- Takes torque from a differential's side gear to a jointed half shaft in a small research car. Four a car, 400 a year.
- Datum: the differential's middle, outward along the axle, in mm.
- The side gear's socket runs from 5.3 to 8.75. It is 6.0 round with two flats 4.85 apart, and a 2.9 hole leads on to the inside.
- An O-ring for a 6 mm shaft sits at 9 to 11. From 11 to 19 the part turns in a 6.0 bore, slowly and in oil.
- The half shaft ends in an 11.0 ball centred at 30, cut flat 4.4 inward of its centre. A 3.5 cross pin, 13.8 long, goes through it.
- The shaft tilts up to 10 degrees and slides about 0.3.
- The casing's opening is 16 across, from 19 to 23.
- Worst torque 1.7 Nm, either way.

The cross pin decides the outer end. Tilted by 10 degrees, its tips move 1.2 mm along the axle. With the pin's radius and the slide they reach in to 26.8 mm, so the 3.6 mm slots run from 26 to the mouth at 35. The cup is 14 mm outside, which covers the pin and clears the casing, and its 11.2 mm bore guides the ball.

At 1.7 Nm the pin presses each slot with 1.7 / 0.0125 = 136 N and slides there as the wheel moves. That calls for a hard surface on a tough core: 16MnCr5, turned, slotted, case-hardened round the slots and ground.

The 5.95 mm shaft runs in the 6.0 bore. Flats 4.75 mm apart drive the gear, and an M2.5 thread in the end takes the screw that holds it. Counted as a 4.75 mm bar with that hole, this section sees about 88 MPa.

The model, in FreeCAD:

```python
"""Outdrive. z = 0 is the middle of the differential."""

import FreeCAD as App
import Part
from FreeCAD import Vector

CUP_HALF = 9
OUTPUT_D, OUTPUT_END, OUTPUT_THREAD = 6, 5.3, 6
GEAR_FLATS, FLAT_PLAY = 4.85, 0.1  # across a side gear's socket, and off that across the outdrive's milled flats
OUTPUT_FLAT, FLAT_END = (GEAR_FLATS - FLAT_PLAY) / 2, CUP_HALF + 0.1
RUN = 0.05
JOINT_CUP_D, JOINT_CUP_BORE = 14, 11.2
DRIVE_SLOT = 3.6
CUP_CORNER = 0.6
OUTDRIVE_X = (19.2, 23, 26, 35)  # shoulder, floor of the cup, end of the slots, mouth
Z = Vector(0, 0, 1)


def block(x, y, z):
    return Part.makeBox(abs(x[1] - x[0]), abs(y[1] - y[0]), abs(z[1] - z[0]), Vector(min(x), min(y), min(z)))


def tapped(start, d, depth, pitch):
    """A blind thread, and its core hole three pitches deeper, ending in the drill's point."""
    core = (d - pitch) / 2
    hole = turn([(0, 0), (d / 2, 0), (d / 2, depth), (core, depth), (core, depth + 3 * pitch), (0, depth + 3 * pitch + 0.6 * core)])
    return hole.translated(start)


def turn(corners):
    """Revolves a half section of (radius, z) about z."""
    points = [Vector(x, 0, z) for x, z in corners]
    return Part.Face(Part.makePolygon(points + points[:1])).revolve(Vector(0, 0, 0), Z, 360)


shoulder, floor, slot, mouth = OUTDRIVE_X
r, cup, inside = (OUTPUT_D - RUN) / 2, JOINT_CUP_D / 2, JOINT_CUP_BORE / 2

# the shaft's seam is turned to +y, where the flats take it off the end chamfer
shaft = turn([(0, OUTPUT_END), (r - 0.3, OUTPUT_END), (r, OUTPUT_END + 0.3), (r, shoulder), (0, shoulder)])
shaft = shaft.rotated(Vector(0, 0, 0), Z, 90)
shaft = shaft.cut(tapped(Vector(0, 0, OUTPUT_END), 2.5, OUTPUT_THREAD, 0.45))
for s in (1, -1):
    shaft = shaft.cut(block((-r, r), (s * OUTPUT_FLAT, s * (r + 1)), (OUTPUT_END, FLAT_END)))

joint_cup = turn([(0, shoulder), (cup - 1.5, shoulder), (cup, shoulder + 1.5), (cup, mouth - 0.3), (cup - 0.3, mouth), (inside + 0.3, mouth), (inside, mouth - 0.3),
                  (inside, floor + CUP_CORNER), (inside - CUP_CORNER, floor), (0, floor)])
joint_cup = joint_cup.cut(block((-JOINT_CUP_D, JOINT_CUP_D), (-DRIVE_SLOT / 2, DRIVE_SLOT / 2), (slot, mouth)))

result = shaft.fuse(joint_cup).removeSplitter()
Part.show(result)
```
